Needed: the moving wall of a pneumatic swivel drive. Datum: shaft axis and mid-length of the chamber; the vane points to −y, z runs along the shaft.

- Chamber Ø46, z −13.5 to 13.5. At its +z end a 20° cone fills the corner, 0.65 mm in radius.
- Only rubber may touch the chamber.
- Shaft Ø16, with four M2.5 threads at x ±4.6, z ±8, and a pressed Ø3 dowel at x 4.6, z 0, all parallel to y.
- A closed rubber frame, 2.2 thick with an opening of 11.2 × 23.2, seals all four sides. Its middle lies 15.5 from the axis, and it needs 1.9 from groove floor to chamber wall.
- 6.5 bar on either side, swinging 90° in 0.14 s.
- 500 a year.

The pressure pushes sideways with 0.65 × 27 × 15 = 263 N, while a light vane is easier to stop. 6061-T6 is enough, milled and hard anodised.

The body stands 0.3 mm clear of the chamber on its outer side and both ends, so only the seal rubs. A groove 2.8 mm wide runs all round, 1.6 mm deep on those three sides. One outer corner is bevelled to clear the chamber's cone.

A saddle fits the shaft. Being round, it could slip on it, so four screws and the dowel lock the vane. They stand on both sides of the seal groove, and that sets the width of 16 mm: each 4.8 mm counterbore keeps 0.8 mm of wall to the groove and 1 mm to the flank. The counterbores go down to 13 mm from the axis, which sinks the heads well inside.

The part in FreeCAD (millimetres):

```python
"""Vane. Its saddle is screwed and dowelled to the rotor."""

import math

import FreeCAD as App
import Part
from FreeCAD import Vector

RUN = 0.04
DOWEL_D = 3


def corners(x, y):
    return [(x, y), (-x, y), (-x, -y), (x, -y)]


CHAMBER_D, CHAMBER_L, HUB_D = 46, 27, 16
VANE_W, VANE_HORN_Y, VANE_PLAY = 16, 4, 0.3
VANE_R, VANE_L = CHAMBER_D / 2 - VANE_PLAY, CHAMBER_L - 2 * VANE_PLAY
FOOT_RELIEF, FOOT_RELIEF_ANGLE = 0.8, 30  # the bevel: its width on the end face, and degrees from the shaft axis
VANE_HOLE_X = 4.6
VANE_SCREW_Z = 8
VANE_SEAT_R = 13
VANE_SCREWS, VANE_DOWEL = corners(VANE_HOLE_X, VANE_SCREW_Z), (VANE_HOLE_X, 0)  # across, along
VANE_HOLE_D, VANE_SEAT_D = 2.7, 4.8
VANE_DOWEL_HOLE_D = DOWEL_D + RUN / 2  # the dowel slips in
SEAL_GROOVE_W = 2.8
SEAL_GROOVE_H = 1.6
SEAL_CORE = (VANE_R - HUB_D / 2 - VANE_PLAY - 2 * SEAL_GROOVE_H, VANE_L - 2 * SEAL_GROOVE_H)  # what a frame seal is stretched round
SEAL_Y = -(CHAMBER_D + HUB_D) / 4
Y = Vector(0, 1, 0)


def centred_box(x, y, z, centre_y):
    """A box centred on the YZ plane's point (centre_y, 0)."""
    return Part.makeBox(x, y, z, Vector(-x / 2, centre_y - y / 2, -z / 2))


def drill(d, x, z):
    """A through hole along Y, with its counterbore from the vane's tip."""
    mouth = Vector(x, -VANE_R, z)
    hole = Part.makeCylinder(d / 2, VANE_R - VANE_HORN_Y, mouth, Y)
    seat = Part.makeCylinder(VANE_SEAT_D / 2, VANE_R - VANE_SEAT_R, mouth, Y)
    return hole.fuse(seat)


def blade():
    """The wall, with a bevel that clears the chamber's cone, and a groove all round for the seal."""
    bevel_l = FOOT_RELIEF / math.tan(math.radians(FOOT_RELIEF_ANGLE))
    bevel_z = VANE_L / 2 - bevel_l
    drum = Part.makeCylinder(VANE_R, VANE_L - bevel_l, Vector(0, 0, -VANE_L / 2))
    drum = drum.fuse(Part.makeCone(VANE_R, VANE_R - FOOT_RELIEF, bevel_l, Vector(0, 0, bevel_z)))
    drum = drum.cut(Part.makeCylinder(HUB_D / 2, CHAMBER_L, Vector(0, 0, -CHAMBER_L / 2)))

    # A wall across the chamber, along -Y
    slab = Part.makeBox(VANE_W, CHAMBER_D - VANE_HORN_Y, CHAMBER_L,
                        Vector(-VANE_W / 2, -CHAMBER_D, -CHAMBER_L / 2))
    wall = drum.common(slab)

    groove = centred_box(SEAL_GROOVE_W, CHAMBER_D, CHAMBER_D, SEAL_Y)
    groove = groove.cut(centred_box(SEAL_GROOVE_W, SEAL_CORE[0], SEAL_CORE[1], SEAL_Y))
    return wall.cut(groove)


vane = blade()
for x, z in VANE_SCREWS:
    vane = vane.cut(drill(VANE_HOLE_D, x, z))
vane = vane.cut(drill(VANE_DOWEL_HOLE_D, *VANE_DOWEL))

result = vane
Part.show(result)
```
